Under a spraying drone's front hood we need a deck for the flight electronics, which should also give the hood something to screw to. One a machine, 300 a year.

Datum is the centre of a 140 x 88 mm opening in the frame plate, on its top face; y points to the tail. The plate has M3 threads at x ±80, y 35 and -32. Heads of M4 screws, 7 mm across and 4 mm high, stand on it at x ±104.5, y ±21 and 43. Three stick-on units go on the deck: 72 x 50 mm at (0, 9), 28 x 44 mm at (60, 2) and 32 x 46 mm at (-60, 2), 150 g together. Six cables of up to 3 mm come up through the opening near y -36.

The hood's flanks are 2 mm thick, with inner faces at x ±115 at plate level, leaning inward by 2 degrees. Its M3 screws enter from the sides at y ±7, z 11, and it comes off often for service. It sits on a foam gasket on the plate, which should be interrupted as little as possible.

One laser-cut sheet with two bends does both jobs. The deck is 174 x 91 mm and lies on the frame plate across the opening, held by four M3 screws, so 2 mm of 5052-H32 is ample for 150 g.

From its sides two arms, only 28 mm wide, run out to the hood and turn up into lips. The narrow arms keep the notches in the gasket's inner edge short; outside them a strip of foam 3 mm wide runs on under the hood's edge. The lips lean inward by the hood's own 2 degrees and lie flat against it, so tightening the screws doesn't distort the plastic.

Each lip has two 4.2 mm holes for M3 clinch nuts. Steel threads stand repeated removal better than threads cut in 2 mm of aluminium. The holes are drilled after bending, square to the lip, so that bend error doesn't shift them against the hood.

A rounded slot of 68 x 15 mm at y -31.5 passes the cables beside the units. A bare slot of 66 x 13 mm would have its metal edge about 0.5 mm from the nearest cable, and chafe it in flight. So the edge is covered with 153 mm of push-on nylon edging, glued on, of the notched kind that follows the slot's tight ends. It is 1 mm thick, which leaves the cables 66 x 13 mm, and grips at most 4 mm of the sheet. At y -36, straight above the cables, it would have no room: the slot would end 0.5 mm from the front edge of the frame plate's opening, and beyond that the deck lies on the plate. Moved 4.5 mm back, the slot has 5 mm of free sheet in front and 8 mm behind, up to the nearest unit. The cables are loose below the deck and lean back to it.

The part in FreeCAD (millimetres):

```python
"""Controller deck. Carries the flight electronics; clinch nuts in its two lips take the canopy's (the hood's) screws.

Drawn in the drone's coordinates: the brief's datum lies at (0, -155, 512)."""

from math import cos, radians, sin, tan
import FreeCAD as App
import Part
from FreeCAD import Vector

ARM_Z = 483                          # height of the drone's rotor arms above the ground
CLEAR = {3: 3.4, 4: 4.5, 5: 5.5}     # clearance holes
FORK_GAP, PLATE_T = 50, 4
DECK_Z = ARM_Z + FORK_GAP / 2 + PLATE_T
BODY_HALF = 117
LEG_Y = 155
INNER_BOLT_X = 80
RIM_SCREWS = [(side * INNER_BOLT_X, y) for side in (1, -1) for y in (120, 187)]
SEAL_Y = -191
CANOPY_WALL = 2
CANOPY_DRAFT = 2
CANOPY_SCREW_YS, CANOPY_SCREW_Z = (-LEG_Y - 7, -LEG_Y + 7), DECK_Z + 11
SHEET_T, DECK_HALF, DECK_FROM, DECK_TO, DECK_ARM, DECK_LIP = 2, 87, -204, -113, 28, 17


def mirrored(half):
    return [*half, *[(-x, y) for x, y in reversed(half)]]


def cross_hole(at, along, d, reach=60):
    return Part.makeCylinder(d / 2, 2 * reach, at - along * reach, along)


def strip(points, y, thickness, radius):
    """The section of a bent sheet, from the corners of its middle line."""
    line = [Vector(x, y, z) for x, z in points]
    middle = radius + thickness / 2
    bends = []
    for before, corner, after in zip(line, line[1:], line[2:]):
        a = (before - corner).normalize()
        b = (after - corner).normalize()
        half = a.getAngle(b) / 2
        inward = (a + b).normalize()
        centre = corner + inward * (middle / sin(half))
        foot = middle / tan(half)
        bends.append((centre, [(corner + a * foot - centre).normalize(),
                               inward * -1,
                               (corner + b * foot - centre).normalize()]))

    edges, starts, ends = [], [], []
    for r in (radius, radius + thickness):
        at = line[0] + bends[0][1][0] * (r - middle)
        starts.append(at)
        for centre, ways in bends:
            first, mid, last = [centre + way * r for way in ways]
            edges += [Part.LineSegment(at, first).toShape(), Part.Arc(first, mid, last).toShape()]
            at = last
        end = line[-1] + bends[-1][1][-1] * (r - middle)
        ends.append(end)
        edges.append(Part.LineSegment(at, end).toShape())
    edges += [Part.LineSegment(*starts).toShape(), Part.LineSegment(*ends).toShape()]
    return Part.Face(Part.Wire(Part.sortEdges(edges)[0]))


def canopy_screw(side, y):
    """Where a screw's head lies on the canopy's flank, and the way that it faces."""
    lean = radians(CANOPY_DRAFT)
    return Vector(side * (BODY_HALF - (CANOPY_SCREW_Z - DECK_Z) * tan(lean)), y, CANOPY_SCREW_Z), Vector(side * cos(lean), 0, sin(lean))


DECK_SLOT_Y, DECK_SLOT, CLINCH_HOLE = SEAL_Y + 4.5, (68, 15), 4.2  # the slot lies back from the frame plate's edge, to make room for its edging


def deck_line():
    x = BODY_HALF - CANOPY_WALL - SHEET_T / 2
    return mirrored([(x - DECK_LIP * tan(radians(CANOPY_DRAFT)), DECK_Z + DECK_LIP), (x - SHEET_T / 2 * tan(radians(CANOPY_DRAFT)), DECK_Z + SHEET_T / 2)])


def slot(length, width, y, z, height):
    r = width / 2
    x = length / 2 - r
    edges = [
        Part.LineSegment(Vector(-x, y - r, z), Vector(x, y - r, z)).toShape(),
        Part.Arc(Vector(x, y - r, z), Vector(x + r, y, z), Vector(x, y + r, z)).toShape(),
        Part.LineSegment(Vector(x, y + r, z), Vector(-x, y + r, z)).toShape(),
        Part.Arc(Vector(-x, y + r, z), Vector(-x - r, y, z), Vector(-x, y - r, z)).toShape(),
    ]
    return Part.Face(Part.Wire(edges)).extrude(Vector(0, 0, height))


arms = strip(deck_line(), -LEG_Y - DECK_ARM / 2, SHEET_T, SHEET_T).extrude(Vector(0, DECK_ARM, 0))

deck = Part.makeBox(2 * DECK_HALF, DECK_TO - DECK_FROM, SHEET_T, Vector(-DECK_HALF, DECK_FROM, DECK_Z))
upright = [e for e in deck.Edges if e.BoundBox.ZLength > SHEET_T / 2]
deck = deck.makeFillet(5, upright)

cuts = [slot(*DECK_SLOT, DECK_SLOT_Y, DECK_Z - 1, SHEET_T + 2)]  # takes push-on edging, 1 mm thick
for x, y in RIM_SCREWS:
    cuts.append(Part.makeCylinder(CLEAR[3] / 2, SHEET_T + 2, Vector(x, -y, DECK_Z - 1)))
for side in (1, -1):
    for y in CANOPY_SCREW_YS:
        cuts.append(cross_hole(*canopy_screw(side, y), CLINCH_HOLE, 6))

result = arms.fuse(deck).removeSplitter().cut(cuts)
Part.show(result)
```
